Between a mincer's turning auger and its fixed rear bearing we want a cheap, replaceable wearing piece. The auger's tinned iron disc, 66 mm across, presses backward on it. Behind it stands a bronze face, 45 mm across, whose bore opens to 26.7 mm at the mouth. A 24.8 mm journal passes through the middle, and the piece must slip over it by hand after washing.

Measured from the bronze face, the disc may stand up to 4 mm forward. Speed is 100 rpm. The thrust peaks at 3.8 kN when the meat packs hard and is lower in normal work. It runs in fat and juice, touches food, and is washed daily. Yearly need: 3,000, plus spares.

A plain ring of acetal does this: it slides on iron and bronze with fat as the only grease, takes up little water and is food-safe in the right grade. It is laser cut from 3 mm sheet, so spares need no tool.

The outside is 45 mm, the same as the bronze face, since anything wider would carry nothing. The bore is 25.3, 0.5 mm over the journal, so the ring floats and may slip on either side. On the 1,030 mm² that the bronze supports, 3.8 kN gives 3.7 MPa, at a mean speed near 0.19 m/s. That is hard on acetal if it lasts, so I count on the load being a short peak and treat the washer as a wearing part.

The model, in CadQuery:

```python
"""Thrust washer."""

import cadquery as cq

WASHER_D, WASHER_BORE, WASHER_T = 45, 25.3, 3

result = (
    cq.Workplane("XY")
    .circle(WASHER_D / 2)
    .circle(WASHER_BORE / 2)
    .extrude(WASHER_T)
)
```
